This is the body that carries the magnets of a six-pole servo rotor and leads their flux from pole to pole.

- Shaft seat: 32.035 mm across, plain, with no keyway.
- Magnets: 30 glued tiles with an inner radius of 35.55 mm, in five rows of six. Each tile spans 54 degrees. The rows are turned by up to 4 degrees either way from the middle row. A row takes 32 mm of length.
- A disc lies against each end face, 160 mm apart.
- Torque: 70 N m peak, in both directions, from magnets to shaft.
- Speed 3000 rpm, with frequent starts and reversals, so mass that does no work should go.
- The body may be heated for assembly.
- One per motor, 5,000 a year.

The magnets turn with the core, so the main flux in it hardly changes and it needn't be laminated. Solid C45 carries the flux and the torque. I turn it from thick tube, 71 mm outside, which leaves 0.05 mm for glue under the tiles, and 160 mm long.

The bore is honed to 32.00 mm, which gives 0.035 mm of interference on the shaft. Counting only the 3 mm ring of steel inside the holes, the pressure is about 33 MPa, and with a friction of 0.12 the fit holds some 1,000 N m. No key is needed. Chamfers of 0.5 mm lead the hot core on.

Six 10 mm holes, 24 mm from the axis, take out 0.6 kg. They lie under the middles of the poles, where the flux divides and little runs round the core. Between the poles, where most of it passes, the steel stays whole. They are drilled from both ends because of their length.

CAD program (build123d, mm):

```python
"""Rotor core."""

from build123d import *

LEAD_IN = 0.5
SHEET = 0.5
SHEETS = 320
STACK_L = SHEETS * SHEET
POLES = 6
CORE_D = 71
CORE_BORE = 32
CORE_HOLES = (10, 24)  # lightening holes: diameter, radius
BASE = (Align.CENTER, Align.CENTER, Align.MIN)


def section(*points):
    """Half section through the axis, from (radius, z) or (radius, z, fillet)."""
    with BuildSketch() as half:
        Polygon(*[p[:2] for p in points], align=None)
        for radius, z, blend in (p for p in points if len(p) == 3):
            fillet(half.vertices().sort_by_distance((radius, z, 0))[0], blend)
    return Plane.XZ * half.sketch


def chamfered_bore(d, length):
    """Outline of a through bore with a lead-in at each end, from z = length down to 0."""
    return [(d / 2 + LEAD_IN, length), (d / 2, length - LEAD_IN), (d / 2, LEAD_IN), (d / 2 + LEAD_IN, 0)]


with BuildPart() as core:
    revolve(section((CORE_D / 2, 0), (CORE_D / 2, STACK_L), *chamfered_bore(CORE_BORE, STACK_L)), Axis.Z)
    with PolarLocations(CORE_HOLES[1], POLES):
        Cylinder(CORE_HOLES[0] / 2, STACK_L, align=BASE, mode=Mode.SUBTRACT)

result = core.part
```
